- Rigid centre of a rubber-covered pressing roller, 80 mm long.
- The cover is a soft tube, 17 mm inside and 24 mm outside, bonded on along the full length. It is not ground afterwards, so any run-out of the core shows at the surface.
- The roller turns on a fixed 6 mm axle with two ball bearings, 6 x 13 x 5 mm, one flush with each end.
- A loose tube, 8 mm outside, lies on the axle between the bearings' inner rings and must not touch the core.
- Worst load: 60 N spread along the length.
- Wiped with 70% ethanol.
- 80 a year.

Since the rubber is never trued up, the outside and the bearing seats must run together. That makes this a turned part. I take 6061 aluminium, which 70% ethanol does not attack; the core weighs about 28 g.

The outside is 17 mm to suit the tube. Each end has a seat of 12.99 mm, 5 mm deep, a light press for the 13 mm bearing. Between the seats the bore is 11 mm. It leaves a 1 mm step for the bearing's outer ring to stop against, and clears the 8 mm tube by 1.5 mm all round.

The wall is 2 mm at the seats and 3 mm between them. Strength does not decide it: 60 N spread over the length stresses the middle by less than 2 MPa. The ends have 0.3 mm chamfers, so that the tube slides on without being cut.

CAD program (build123d, mm):

```python
"""Roller core."""

from build123d import *

UP = (0, 0, 1)
DOWN = (0, 0, -1)
FRONT = (0, 1, 0)
RIGHT = (1, 0, 0)
LEFT = (-1, 0, 0)
ABOVE, BELOW, CUT = (Align.CENTER, Align.CENTER, Align.MIN), (Align.CENTER, Align.CENTER, Align.MAX), Mode.SUBTRACT
ROLLER_L = 80
CORE_D = 17
BEARING_SEAT = (12.99, 5)


def at(point, way=UP, x=None):
    """A place whose z points along way."""
    return Plane(point, x_dir=x or (FRONT if way in (LEFT, RIGHT) else RIGHT), z_dir=way).location


def drill(points, way, d, depth, sink=0):
    """Holes into a face that looks along way."""
    with Locations(*[at(p, way) for p in points]):
        Cylinder(d / 2, depth, align=BELOW, mode=CUT)
        if sink:
            Cone(d / 2, sink / 2, (sink - d) / 2, align=BELOW, mode=CUT)


def turned(*steps, start=0, edge=0.4):
    """A round piece along z from its steps (diameter, length), both ends chamfered."""
    with BuildPart() as piece:
        for d, length in steps:
            with Locations((0, 0, start)):
                Cylinder(d / 2, length, align=ABOVE)
            start += length
        if edge:
            ends = piece.edges().filter_by(GeomType.CIRCLE).group_by(Axis.Z)
            chamfer(ends[0] + ends[-1], edge)
    return piece.part


def ring(bore, *steps, edge=0):
    with BuildPart() as piece:
        add(turned(*steps, edge=edge))
        Hole(bore / 2)
    return piece.part


with BuildPart() as core:
    add(ring(11, (CORE_D, ROLLER_L), edge=0.3))
    drill([(0, 0, 0)], DOWN, *BEARING_SEAT)
    drill([(0, 0, ROLLER_L)], UP, *BEARING_SEAT)

result = core.part
```
